One small ring does two jobs in a construction toy, two of each per kit, so 80,000 a year.

In the arm it fills the 6 mm gap between a forearm plate and a barbell disc, on a rivet with a 6.8 mm shank, and must not clamp the disc, which a child turns by hand. On the robot's face it is the white of an eye. There it lies on the flat housing under a rivet whose head is 9.5 mm across; below the head a collar, 8.5 mm across, goes down to 4.5 mm above the housing. The eyes sit 12 mm either side of a push button in a 9.8 mm hole, and must leave that hole free.

Either face may be outward: children won't check.

Since a child will fit it either way round, both faces mate alike. It is 5.8 mm thick, which leaves 0.2 mm in the 6 mm gap, so the barbell disc still turns.

The bore is 7 mm for the 6.8 mm shank, with a 9 mm recess in each face for the rivet's collar. The recess floors are 3 mm apart, so in the eye the upper one lies 2.9 + 1.5 = 4.4 mm above the housing. That is 0.1 mm below the end of the collar, so the head isn't left standing high.

As an eye it should show as much white as possible. The button's hole ends 7.1 mm from the eye's centre, so I stop at a radius of 6.9. The 13.8 mm ring then shows a white border about 2 mm wide round the head.

It is moulded in ABS, parted at mid-height, with the edges rounded by 0.4 mm. Three shallow ejector marks are sunk 0.15 mm, so they can't lift it off a flat face.

The model, in CadQuery:

```python
"""Spacer."""

import cadquery as cq

LAYER = 6
HOLE_D, RECESS_D, RECESS_H = 7, 9, 1.5
LEAD_IN = 0.3
EDGE_BREAK = 0.4
SPACER_D, SPACER_T = 13.8, 5.8
EJECTOR_D, EJECTOR_H, EJECTOR_R = 1.3, 0.15, 5.5


def through_hole():
    """The room of a kit hole in a plate whose middle lies at z = 0: a bore, recessed from both faces."""
    r, big = HOLE_D / 2, RECESS_D / 2
    floor = LAYER / 2 - RECESS_H
    top = LAYER / 2 + 1
    half = [(r, floor - LEAD_IN), (r + LEAD_IN, floor), (big, floor), (big, top), (0, top)]
    profile = [(x, -z) for x, z in half[::-1]] + half
    return cq.Workplane("XZ").polyline(profile).close().revolve(360, (0, 0), (0, 1))


def make_spacer():
    """The white ring: a spacer, and an eye. z = 0 is its mid-height, 2.9 above the housing when it is an eye."""
    return (
        cq.Workplane("XY")
        .circle(SPACER_D / 2)
        .extrude(SPACER_T / 2, both=True)
        .edges("%CIRCLE")
        .fillet(EDGE_BREAK)
        .cut(through_hole())
        .faces(">Z")
        .workplane(origin=(0, 0, 0))
        .polarArray(EJECTOR_R, 110, 360, 3)
        .circle(EJECTOR_D / 2)
        .cutBlind(-EJECTOR_H)
    )


result = make_spacer()
```
